Two of these hold the plates of a gauge movement apart, 40,000 a year. Taking the rear plate's front face as datum, the rear plate is 1.5 mm thick and the front plate, 1 mm thick, starts at 7 mm; both are brass with 2.6 mm holes for this part. The distance sets the end play of two small shafts, so it must not vary, and the joint is never undone. One pillar stands 8.6 mm from the pinion's axis and also anchors a bronze hairspring by solder: the ribbon's outer end passes 6.6 mm from that axis, between 0.4 and 2.0 mm above the datum. Loads are a few newtons, in dry air.

The body is 4 mm in diameter, which brings its side exactly to the hairspring's end, 8.6 - 2 = 6.6 mm from the pinion's axis. Brass takes the solder and is soft enough to rivet.

The body's length, 7 mm between two square shoulders, sets the plate distance by itself. A 2.5 mm spigot at each end passes its plate and is staked over to a head of 3.6 mm diameter and 0.5 mm height, which covers the 2.6 mm hole by 0.5 mm all round. No screws or threads are needed for a joint that stays shut.

At 40,000 a year the stepped blank is cold headed from wire with almost no waste. Its spigots start about 1 mm over length, which is the metal that the staked heads take.

The model, in OpenSCAD:

```openscad
// Pillar.

$fn = 96;

HOLDER_T = 1.5;
PLATE_T = 1;
PLATE_GAP = 7;
PILLAR_D = 4;

blank = false;

// The half section of a stepped shaft; each step is [diameter, z where it ends].
function shaft_section(start, steps) = [
    [0, start],
    for (i = [0 : len(steps) - 1])
        let (r = steps[i][0] / 2, begin = i == 0 ? start : steps[i - 1][1])
            each [[r, begin], [r, steps[i][1]]],
    [0, steps[len(steps) - 1][1]]
];

module stepped(start, steps) {
    rotate_extrude()
        polygon(shaft_section(start, steps));
}

// Diameter and length of a rivet's tail: as set, or straight and of the same volume.
function tail(d, head, h, blank) = blank ? [d, h * pow(head / d, 2)] : [head, h];

module pillar(blank = false) {
    rivet = tail(2.5, 3.6, 0.5, blank);
    d = rivet[0];
    h = rivet[1];
    top = PLATE_GAP + PLATE_T;

    stepped(-HOLDER_T - h, [
        [d, -HOLDER_T],
        [2.5, 0],
        [PILLAR_D, PLATE_GAP],
        [2.5, top],
        [d, top + h]
    ]);
}

pillar(blank);
```
